- Holds a 50 W servo motor in a robot's forearm and lets a fitter tension its belt.
- Datum: the motor's axis in mid-travel. The belt runs along x.
- Motor: 40 mm square face, 30 mm pilot standing 2.5 mm proud, four screw places for M3 on a 46 mm circle at 45°. Its screws come from behind, through a 6 mm flange.
- Forearm: a milled pocket, 52 mm along x and 62 mm across, with M3 threads at (±16.5, ±25).
- Travel: 1 mm either way along x.
- Belt pull at peak torque is 17 N, plus the tension set at assembly.
- The belt's near edge runs 10.2 mm above the pocket's floor, and the pulley's hub, 18 mm across, reaches down to 2.9 mm above it.
- 500 a year.

The plate is flat and lightly loaded, so I cut it by laser from 3.04 mm mild steel, tap it and zinc plate it. That thickness gives the motor's M3 screws six turns of thread, and saves four loose nuts on the belt's side.

The outline is 48 × 61 mm. In the 52 × 62 mm pocket this leaves 2 mm at each end, enough for the 1 mm of travel, and 0.5 mm at each side, so the pocket also keeps the plate roughly square while it slides.

Four slots, 3.4 mm wide with 2 mm between their end centres, run along the belt. They lie 25 mm off the axis, so their screws pass beside the 40 mm motor and can be tightened from the belt's side. The central hole is 30.2 mm. It centres the motor on its pilot, and the pulley's hub turns inside it.

The model, in build123d:

```python
"""J5 motor plate.

The origin is the forearm's, not the motor's axis: that stands at x = 180.54, y = 0, and the belt's other pulley at x = 290.
"""

import math
from typing import NamedTuple
from build123d import *

FOREARM_LENGTH = 290
LEAD_IN = 0.5
THIN_PLATE = 3.04
CLEARANCE = {3: 3.4, 4: 4.5, 5: 5.5, 10: 11}
UP, DOWN = (Align.CENTER, Align.CENTER, Align.MIN), (Align.CENTER, Align.CENTER, Align.MAX)


def circle_of(centre, pcd, count, first=0):
    """The places on a bolt circle."""
    turns = [math.radians(first + 360 * k / count) for k in range(count)]
    return [(centre[0] + pcd / 2 * math.cos(t), centre[1] + pcd / 2 * math.sin(t)) for t in turns]


def spot(up, place, level, tilt=0):
    """A frame whose z points the way "up", at a level on that axis and a place on the two other axes."""
    origin, normal, k = list(place), [0, 0, 0], "XYZ".index(up[1])
    origin.insert(k, level)
    normal[k] = int(up[0] + "1")
    return Rot(0, tilt, 0) * Plane(origin, x_dir=(1, 0, 0) if k else (0, 1, 0), z_dir=normal).location


class Servo(NamedTuple):
    """A 200 V servo motor with brake and absolute encoder. Its face lies on z = 0 and its shaft points to +z.

    Its outlet stands on the +x side of the encoder's cap, turned by an angle: 0 faces the shaft, 180 the rear.
    """
    size: str
    side: float
    corner: float
    pilot: float
    pcd: float
    screw: int
    shaft: float
    reach: float
    stator: float
    brake: float
    encoder: float
    cap: float
    outlet: float
    grams: tuple
    wired: bool = False


class Tooth(NamedTuple):
    """A round-tooth (HTD) profile: the belt's back and land from the pitch line, the pulley's groove, and the belt's tooth."""
    pitch: float
    back: float
    land: float
    depth: float
    groove_r: float
    tip_r: float
    height: float
    tooth_r: float
    root_r: float


class Belt(NamedTuple):
    tooth: Tooth
    width: float
    length: float
    driver: int
    driven: int

    @property
    def radii(self):
        return [teeth * self.tooth.pitch / math.tau for teeth in (self.driver, self.driven)]

    @property
    def centres(self):
        r1, r2 = self.radii
        free = (self.length - math.pi * (r1 + r2)) / 4
        return free + math.sqrt(free ** 2 - (r1 - r2) ** 2 / 2)

    @property
    def slant(self):
        return math.asin((self.radii[0] - self.radii[1]) / self.centres)


SERVO_50 = Servo("50 W", 40, 8, 30, 46, 3, 8, 16, 38, 24, 24, 34, 90, (190, 55, 150, 35))
HTD_3 = Tooth(3, 0.8, 0.38, 1.28, 1, 0.28, 1.22, 0.87, 0.26)
J5_BELT = Belt(HTD_3, 6, 300, 30, 24)
TENSION_TRAVEL = 2
J5_MOTOR = (FOREARM_LENGTH - J5_BELT.centres, 0)
J5_PLATE_SCREWS = [(164, -25), (197, -25), (197, 25), (164, 25)]


def outline(circles, inset=0.0):
    """The taut line round circles (u, v, radius), anticlockwise, drawn in by inset."""
    ring = [(Vector(u, v), r - inset) for u, v, r in circles]
    normals = [math.atan2((b - a).Y, (b - a).X) - math.acos((ra - rb) / (b - a).length) for (a, ra), (b, rb) in zip(ring, ring[1:] + ring[:1])]
    arcs = []
    for k, (centre, r) in enumerate(ring):
        turn = (normals[k] - normals[k - 1]) % math.tau - (math.tau if r < 0 else 0)
        arcs.append([centre + Vector(math.cos(t), math.sin(t)) * r for t in (normals[k - 1], normals[k - 1] + turn / 2, normals[k])])
    return Wire([edge for a, b in zip(arcs, arcs[1:] + arcs[:1]) for edge in (Edge.make_three_point_arc(*a), Edge.make_line(a[2], b[0]))])


def oblong(u0, u1, v0, v1, r):
    """The circles of a rectangle with round corners."""
    return [(u0 + r, v0 + r, r), (u1 - r, v0 + r, r), (u1 - r, v1 - r, r), (u0 + r, v1 - r, r)]


def sector(r, width, span, corner):
    """A piece of a ring of mean radius r, with round corners and its middle on +x."""
    inner, outer = ([Vector(radius, 0).rotate(Axis.Z, side * span / 2) for side in (-1, 0, 1)] for radius in (r - width / 2, r + width / 2))
    face = Face(Wire([Edge.make_three_point_arc(*outer), Edge.make_line(outer[2], inner[2]), Edge.make_three_point_arc(*inner[::-1]), Edge.make_line(inner[0], outer[0])]))
    return face.fillet_2d(corner, face.vertices())


def cutter(cut):
    """What a feature takes away, with its mouth on z = 0."""
    with BuildPart() as tool:
        if cut.kind == "face":
            Box(1000, 1000, cut.depth, align=DOWN)
            Box(1000, 1000, 20, align=UP)
        elif cut.kind == "pocket":
            with BuildSketch():
                RectangleRounded(*cut.size)
            extrude(amount=-cut.depth)
        elif cut.kind == "arc":
            extrude(Rot(0, 0, cut.size[4]) * sector(*cut.size[:4]), amount=cut.depth, dir=(0, 0, -1))
        elif cut.kind in ("ring", "fan"):
            Cylinder(cut.size[1] / 2, cut.depth, align=DOWN)
            Hole(cut.size[0] / 2)
        elif cut.kind == "sink":
            Cone(cut.size / 2 - cut.depth, cut.size / 2, cut.depth, align=DOWN)
        else:
            Cylinder(cut.size / 2, cut.depth, align=DOWN)
        if cut.kind == "fan":
            split(bisect_by=Plane.XZ, keep=Keep.TOP if cut.up == "-Y" else Keep.BOTTOM)
        if cut.kind == "seat":
            Cone(cut.size / 2, cut.size / 2 + LEAD_IN, LEAD_IN, align=DOWN)
        if cut.kind == "tap":
            Cylinder((cut.size - cut.pitch) / 2, cut.depth + 3 * cut.pitch, align=DOWN)
    return tool.part


def machine(cuts):
    """Takes the features off the part that is being built, one after the other."""
    for cut in cuts:
        tool = cutter(cut)
        with Locations(*[spot(cut.up, place, cut.top, cut.tilt) for place in cut.places]):
            add(tool, mode=Mode.SUBTRACT, clean=False)


def motor_screws(servo, centre):
    return circle_of(centre, servo.pcd, 4, 45)


outlines = [oblong(J5_MOTOR[0] - 24, J5_MOTOR[0] + 24, -30.5, 30.5, 5)]
thick = THIN_PLATE
servo = SERVO_50
centre = J5_MOTOR
slots = J5_PLATE_SCREWS
along = 0
tapped = ()
slot_screw = None

with BuildPart() as plate:
    with BuildSketch():
        add([Face(outline(circles)) for circles in outlines])
        for place in slots:
            with Locations(place):
                SlotCenterToCenter(TENSION_TRAVEL, CLEARANCE[slot_screw or servo.screw], rotation=along, mode=Mode.SUBTRACT)
    extrude(amount=thick)
    with Locations(centre):
        Hole(servo.pilot / 2 + 0.1)
    with Locations(*motor_screws(servo, centre)):
        Hole(servo.screw / 2)
    machine(tapped)

result = plate.part
```
